- Holds a gearbox's hollow output shaft on the axle inside it.
- The output is 31 mm outside and 20 mm in the bore. Its end face stands 3 mm out of a fixed case, whose hole is 31.2 mm.
- The axle ends 1 mm inside the bore, with an M10 thread on its axis.
- The screw is an M10 button head, 17.5 mm across and 5.5 mm high.
- Clamp force: 5 kN. The washer turns with the shaft and carries no torque.
- From the output's end face, 18 mm is free along the axis.
- Dry and indoors, with some dust. 100 a year.

The screw's 17.5 mm head would drop into the 20 mm bore, so a disc has to bridge it. At 30 mm outside it covers the output's end face almost fully, yet stays within its 31 mm and can't rub on the case.

Thickness comes from bending. The head presses at a mean radius of 7.1 mm and the shaft supports at 12.5 mm, so 5 kN makes 5,000 x 5.4/2π = 4,300 N mm across one side of the ring. That side is 9.5 mm wide. At 4 mm thick the stress is 170 MPa; at 3 mm it would be 300, past the yield of S235. So it is 4 mm, which with the head takes 9.5 of the free 18 mm.

The hole is 11 mm, ordinary clearance for M10. A flat disc needs only laser cutting. It is tumbled to take off the burr, so that it seats flat, and zinc plated.

The part in build123d (millimetres):

```python
"""Axle washer."""

from build123d import *

CLEAR = {3: 3.4, 4: 4.5, 5: 5.5, 6: 6.6, 10: 11, 12: 13}
CAP_T = 4
X, Y, Z = Vector(1, 0, 0), Vector(0, 1, 0), Vector(0, 0, 1)
CUT = Mode.SUBTRACT


def plane(axis, at):
    return {"X": Plane.YZ.offset(at), "Y": Plane.XZ.offset(-at), "Z": Plane.XY.offset(at)}[axis]


def raise_sketch(sketch, axis, lo, hi, mode):
    extrude(sketch, amount=hi - lo, dir={"X": X, "Y": Y, "Z": Z}[axis], mode=mode)


def rounds(axis, lo, hi, d, points=((0, 0),), mode=Mode.ADD):
    with BuildSketch(plane(axis, lo)) as circles:
        with Locations(*points):
            Circle(d / 2)
    raise_sketch(circles.sketch, axis, lo, hi, mode)


def holes(axis, lo, hi, d, points=((0, 0),)):
    rounds(axis, lo, hi, d, points, CUT)


d = 30

with BuildPart() as disc:
    rounds("Z", 0, CAP_T, d)
    holes("Z", 0, CAP_T, CLEAR[10])

result = disc.part
```
